This conductor moves one contact of a vacuum interrupter by 15 mm, and must stop at 19 mm before a bellows is crushed. Heights are from the contact's back, which has a 16 mm hole open to 6 mm depth; a steel floor 1 mm thick with a 22 mm bore is brazed between contact and stem. A plastic guide with a 30 mm bore surrounds the stem from 33.5 to 96 mm. Its two opposite keys, 3.9 mm wide, reach in to 12.4 mm from the axis and down to 53.5 mm; it is slid on from the top, last of all. The top end, at 136 mm, needs 30 mm of M24 × 2 for a link's clamp nuts and 20 mm of M12 inside for the drive rod. Loads are 800 A, 18.4 kA for 4 s and 2,200 N; the stem may weigh 0.9 kg. Yearly need: 12,000.

Oxygen-free copper carries the current, and the stem is turned, then milled for its keyways. The body is 29.8 mm across, which gives the guide 0.2 mm of play and keeps the mass near 0.74 kg.

The keyways are 4 mm wide, with their floors 12.2 mm from the axis. That is outside the M24 thread, so the guide slides over the thread and into them at the open shoulder. They end at 34.5 mm, 19 mm below the keys, and so form the stop.

The stud is threaded for 33 mm, and the M12 hole for 22 mm. Round that hole about 250 mm² is left: 3.2 A/mm², and roughly 135 K of heating from 18.4 kA in 4 s. Silver protects the terminal.

At the bottom a neck 1.04 mm long takes the steel floor and 0.04 mm of filler, and a 5 mm spigot centres the contact.

The model, in FreeCAD:

```python
"""Moving stem."""

import FreeCAD as App
import Part
from FreeCAD import Vector

CERAMIC_L = 82
FOIL_T = 0.1
FIXED_CAP_H = 13
MOVING_CAP_H = 16
CAP_T = 1.5
BEND_R = 2  # inside radius of drawn corners
RING_T = 0.8
BRAZE_PLAY, PIERCED_PLAY = 0.08, 0.2  # off a brazed spigot in a bored hole and in a pierced one
EDGE = 0.5
SHIELD_T = 1
GAP = 15
STACK_TOLERANCE, SETTING, OVERSHOOT = 1.5, 1, 1.5  # of the brazed bottle, and of the breaker's stroke
TRAVEL = GAP + STACK_TOLERANCE + SETTING + OVERSHOOT
BELLOWS_L = 83
STUD_D = 24
STUD_CHAMFER = 1.5
FIXED_OUT = 31
MOVING_OUT = 47
MOVING_STUD_L = 36
ROD_D = 12
ROD_SINK_D = 13
ROD_THREAD_L, ROD_DRILL_D, ROD_DRILL_L = 22, 10.2, 28
STEM_D = 30
SPIGOT_D, SPIGOT_L = 16, 5
NECK_D, NECK_L = 22, SHIELD_T + BRAZE_PLAY / 2  # takes the bellows shield's floor between stem and cup
KEYWAY_W, KEYWAY_DEPTH = 4, 2.8
COLLAR_H = 7
COLLAR_FLANGE_T = 1.5
SOCKET_Z = -CAP_T - COLLAR_FLANGE_T
GUIDE_T = 2.5
KEY_L = 40
GUIDE_PLAY = 0.2
Z_LOWER = FIXED_OUT + FIXED_CAP_H + FOIL_T
Z_RING = Z_LOWER + CERAMIC_L + FOIL_T + RING_T
Z_UPPER = Z_RING + FOIL_T
Z_TOP = Z_UPPER + CERAMIC_L + FOIL_T + MOVING_CAP_H
Z_GUIDE = Z_TOP + COLLAR_H - GUIDE_T
Z_BELLOWS = Z_TOP + SOCKET_Z - BELLOWS_L
Z_HOOD = Z_BELLOWS - BEND_R - SHIELD_T
Z_MOVING = Z_HOOD + SHIELD_T - NECK_L
MOVING_L = Z_TOP + MOVING_OUT - Z_MOVING
SHOULDER = MOVING_L - MOVING_STUD_L
KEYWAY_END = Z_GUIDE - KEY_L - TRAVEL - Z_MOVING  # meets the guide's key before the bellows is crushed

spigot_r = (SPIGOT_D - BRAZE_PLAY) / 2
neck_r = (NECK_D - PIERCED_PLAY) / 2
stem_r = (STEM_D - GUIDE_PLAY) / 2
stud_r = STUD_D / 2
sink_r, rod_r, drill_r = ROD_SINK_D / 2, ROD_D / 2, ROD_DRILL_D / 2

# Half section, radius and height: up the outside, then down the threaded hole.
section = [
    (0, -SPIGOT_L),
    (spigot_r - EDGE, -SPIGOT_L),
    (spigot_r, -SPIGOT_L + EDGE),
    (spigot_r, 0),
    (neck_r, 0),
    (neck_r, NECK_L),
    (stem_r, NECK_L),
    (stem_r, SHOULDER - EDGE),
    (stem_r - EDGE, SHOULDER),
    (stud_r, SHOULDER),
    (stud_r, MOVING_L - STUD_CHAMFER),
    (stud_r - STUD_CHAMFER, MOVING_L),
    (sink_r, MOVING_L),
    (rod_r, MOVING_L - (sink_r - rod_r)),
    (rod_r, MOVING_L - ROD_THREAD_L),
    (drill_r, MOVING_L - ROD_THREAD_L),
    (drill_r, MOVING_L - ROD_DRILL_L),
    (0, MOVING_L - ROD_DRILL_L),
]
outline = Part.makePolygon([Vector(r, 0, z) for r, z in section + section[:1]])
stem = Part.Face(outline).revolve(Vector(0, 0, 0), Vector(0, 0, 1), 360)

# The keyways open at the shoulder and lie outside the thread, over which the guide goes on after brazing.
floor_x = STEM_D / 2 - KEYWAY_DEPTH
half_w = KEYWAY_W / 2
left = Vector(floor_x, -half_w, KEYWAY_END + half_w)
right = Vector(floor_x, half_w, KEYWAY_END + half_w)
end = Part.Arc(left, Vector(floor_x, 0, KEYWAY_END), right).toShape()
sides = Part.makePolygon([
    right,
    Vector(floor_x, half_w, MOVING_L),
    Vector(floor_x, -half_w, MOVING_L),
    left,
])
keyway = Part.Face(Part.Wire([end] + sides.Edges)).extrude(Vector(STEM_D / 2, 0, 0))
stem = stem.cut(keyway)
stem = stem.cut(keyway.rotated(Vector(0, 0, 0), Vector(0, 0, 1), 180))

result = stem
Part.show(result)
```
